- Carries the thrust of a ball nut into the plate that it moves.
- Datum: screw axis, at the middle of the nut's body.
- Nut: body 28 mm across and 40 mm long; flange at one end with four M5 screws on a 38 mm circle, at 45 degrees to the vertical.
- Plate: underside 32 mm above the axis; four M6 screws from above, 40 mm apart across and 20 mm along.
- It runs in a channel 60 mm wide, over a sensor whose top is 22 mm below the axis.
- Thrust: up to 1,700 N both ways, at up to 7 m/min.
- Oil mist and fine dust.
- Three per machine, 600 a year.

A plain block does this job, milled from 6061 bar with the nut's seat, face and threads in one set-up, so that the flange lies square to the bore.

It is 54 mm wide, 3 mm clear of the channel at each side. Its underside lies 20 mm below the axis and passes 2 mm over the sensor. The length is the nut body's 40 mm. A 28 mm bore with a small lead-in seats the nut.

The thrust acts 32 mm below the plate: 1,700 x 32 = 54,400 N mm. Tilting about one end, the far two M6 screws, 30 mm away, each take 54,400 x 30 / (2 x (30² + 10²)) = 816 N. Their threads are cut 13 mm deep in the aluminium, and those for the nut's M5 screws 12 mm.

CAD program (build123d, mm):

```python
"""Nut housing. The origin is the brief's datum; y points up to the plate, and z along the screw, away from the nut's flange."""

import math
from collections import namedtuple
from functools import cache
from build123d import *

UP = (0, 0, 1)
PITCH = {3: 0.5, 4: 0.7, 5: 0.8, 6: 1, 8: 1.25, 10: 1.5, 12: 1.75, 16: 2}  # ISO 261, coarse
RIVET_NUT_RIM = 0.5
DRILL_POINT = 140
NUT_D = 28
NUT_L = 40
NUT_PCD = 38
CARRIER = 32
HOUSING_W = 54
HOUSING_LOW = -20
HOUSING_BOLTS = (40, 20)
CUT = Mode.SUBTRACT
Holes = namedtuple("Holes", "kind d depth way points through sink sink_depth", defaults=(False, 0, 0))


def both(width):
    return -width / 2, width / 2


def facing(point, way, across=None):
    """The place at point whose z runs along way."""
    return Plane(origin=point, x_dir=across, z_dir=way).location


def block(xs, ys, zs, mode=Mode.ADD):
    with Locations((min(xs), min(ys), min(zs))):
        Box(*(abs(b - a) for a, b in (xs, ys, zs)), align=Align.MIN, mode=mode)


def outline(plane, corners):
    """A sketch through corners (u, v), or (u, v, radius) where they are round."""
    clockwise = sum(a[0] * b[1] - a[1] * b[0] for a, b in zip(corners, [*corners[1:], corners[0]])) < 0
    with BuildSketch(plane) as sketch:
        Polygon(*[c[:2] for c in corners[:: -1 if clockwise else 1]], align=None)
        for u, v, radius in (c for c in corners if len(c) == 3):
            fillet(sketch.vertices().sort_by_distance((u, v, 0))[0], radius)
    return sketch.sketch


def turned(*profile, mode=Mode.ADD):
    """A revolve about z through (diameter, z)."""
    revolve(outline(Plane.XZ, [(d / 2, z) for d, z in profile]), Axis.Z, mode=mode)


def on_circle(d, angles, z=0):
    return [(d / 2 * math.cos(math.radians(a)), d / 2 * math.sin(math.radians(a)), z) for a in angles]


def tapped(size, depth, way, points, through=False):
    return Holes("tap", size, depth, way, points, through)


def pilot(holes):
    """Diameter and full-diameter depth of the drilled hole."""
    if holes.kind == "tap":
        return round(round((holes.d - PITCH[holes.d]) * 20 + 1e-6) / 20, 2), holes.depth + (0 if holes.through else 3 * PITCH[holes.d])
    return (holes.d - 0.2, holes.depth + 1) if holes.kind == "ream" else (holes.d, holes.depth)


@cache
def hole_shape(holes):
    d, depth = pilot(holes)
    mouth = [(holes.sink, 0), (holes.sink, holes.sink_depth), (holes.d, holes.sink_depth)] if holes.sink else [(holes.d, 0)]
    if holes.kind == "rivet":
        mouth = [(d + 2 * RIVET_NUT_RIM, 0), (d, RIVET_NUT_RIM)]
    step = [(d, holes.depth), (d, depth)] if d < holes.d else []
    point = depth + d / 2 / math.tan(math.radians(DRILL_POINT / 2))
    with BuildPart() as hole:
        turned((0, 0), *mouth, (holes.d, holes.depth), *([(0, holes.depth)] if holes.through else [*step, (0, point)]))
    return hole.part


def drill(*sets):
    for holes in sets:
        shape = hole_shape(holes._replace(way=None, points=None))
        with Locations(*[facing(p, holes.way) for p in holes.points]):
            add(shape, mode=CUT)


TO_BED = (0, -1, 0)


def housing_points(y, z):
    return [(u, y, z + v) for u in both(HOUSING_BOLTS[0]) for v in both(HOUSING_BOLTS[1])]


DIAGONALS = (45, 135, 225, 315)
LEAD_IN = 0.5
HOUSING_NUT_TAPS = tapped(5, 12, UP, on_circle(NUT_PCD, DIAGONALS, -NUT_L / 2))
HOUSING_TAPS = tapped(6, 13, TO_BED, housing_points(CARRIER, 0))


def bore(d, mouth, floor):
    """A round seat along z, with a lead-in at its mouth."""
    inward = math.copysign(LEAD_IN, floor - mouth)
    turned((0, mouth), (d + 2 * LEAD_IN, mouth), (d, mouth + inward), (d, floor), (0, floor), mode=CUT)


with BuildPart() as housing:
    block(both(HOUSING_W), (HOUSING_LOW, CARRIER), both(NUT_L))
    bore(NUT_D, -NUT_L / 2, NUT_L / 2)
    drill(HOUSING_NUT_TAPS, HOUSING_TAPS)

result = housing.part
```
